Each of these contacts takes 30 A at 600 V from a bus bar 6.35 mm thick as a starter drawer is pushed home, and 6,000 are needed a year. Measure from the face of its back that looks toward the drawer. The bar's edge comes to 18.7 mm from that face and may be 1.5 mm off to either side; the bar also creeps 1 mm either way along its length. The contact sits in an insulating pocket, 18.5 mm along the bar by 20 mm across, and is held by its back in a gap 2.6 mm high that lets it rock 4°. A bore of 13.5 mm, centred 17.5 mm along the bar from the pocket's middle, leads through to the drawer, where a 10 AWG copper lead is to be joined within 27 mm of the datum. Each side of the bar needs at least 40 N of contact force, kept for the life of a warm indoor cabinet.

Copper would carry the current better but would not stay springy, so the contact is its own spring in 2 mm phosphor bronze, 16 mm wide. Two arms narrow to a 4.8 mm throat about 29 mm from the datum. The bar spreads it by 1.5 mm, for about 70 N an arm, at 70 × 28 / 10.7 ≈ 183 MPa.

Flared tips open to 13 mm, so a bar 3 mm off their middle still enters. Rocking 4° moves the throat 2 mm sideways, and the 16 mm width leaves 1.25 mm of float each way in the pocket.

A 6 mm ear sticks out at one side to hold the contact in the gap. At the other it runs on and bends up into a tab 18 mm high. The lead is welded to the tab's end by ultrasound, so the arms stay cold and keep their temper.

The piece is blanked in one stroke, formed with 4 mm inside radii at the arms, and tinned except where the lead goes.

CAD program (OpenSCAD, mm):

```openscad
// Jaw. One ear runs on as a tab. The lead is welded to its end by ultrasound, cold and well away from the arms, which keep their temper and tin.

$fn = 96;

JAW_T = 2;
JAW_W = 16;
JAW_R = 4;
JAW_BACK = 20;
JAW_WAIST = 6.2;
JAW_FLARE = 8;
JAW_MOUTH = 15;
JAW_L = 38;
EAR = [14, 6];
LEAD_TAB = [20, 18];
LEAD_R = 6;

function heading(a, b) = atan2(b.y - a.y, b.x - a.x);
function along(angle) = [cos(angle), sin(angle)];
function leftward(angle) = [-sin(angle), cos(angle)];

// Stations [point, heading] on the middle line's arc of radius r around corner b.
function bend(a, b, c, r) =
    let (
        come = heading(a, b),
        turn = (heading(b, c) - come + 540) % 360 - 180,
        side = sign(turn),
        setback = r * tan(abs(turn) / 2),
        centre = b - setback * along(come) + side * r * leftward(come),
        steps = ceil($fn * abs(turn) / 360)
    )
    [for (i = [0:steps])
        let (angle = come + turn * i / steps)
        [centre - side * r * leftward(angle), angle]];

// Bent sheet: its middle line drawn on a plane, extruded to both sides of it.
module folded(line, width, t, r) {
    last = len(line) - 1;
    stations = [
        [line[0], heading(line[0], line[1])],
        for (i = [1:last - 1])
            each bend(line[i - 1], line[i], line[i + 1], r + t / 2),
        [line[last], heading(line[last - 1], line[last])]
    ];
    left = [for (s = stations) s[0] + t / 2 * leftward(s[1])];
    right = [for (s = stations) s[0] - t / 2 * leftward(s[1])];

    linear_extrude(width, center = true)
        polygon([each left, for (i = [len(right) - 1:-1:0]) right[i]]);
}

// Drawn free: the throat is 1.5 narrower than the bus bar, which spreads it.
module jaw_arms(back, length) {
    arm = [
        [JAW_MOUTH / 2, -length],
        [JAW_WAIST / 2, JAW_FLARE - length],
        [back / 2, -JAW_T / 2]
    ];
    rotate([90, 0, 90])
        folded([each arm, for (i = [2:-1:0]) [-arm[i].x, arm[i].y]], JAW_W, JAW_T, JAW_R);
}

module jaw() {
    union() {
        jaw_arms(JAW_BACK, JAW_L);
        rotate([90, 0, 0])
            folded([[-EAR[0], -JAW_T / 2], [LEAD_TAB[0], -JAW_T / 2], LEAD_TAB], EAR[1], JAW_T, LEAD_R);
    }
}

jaw();
```
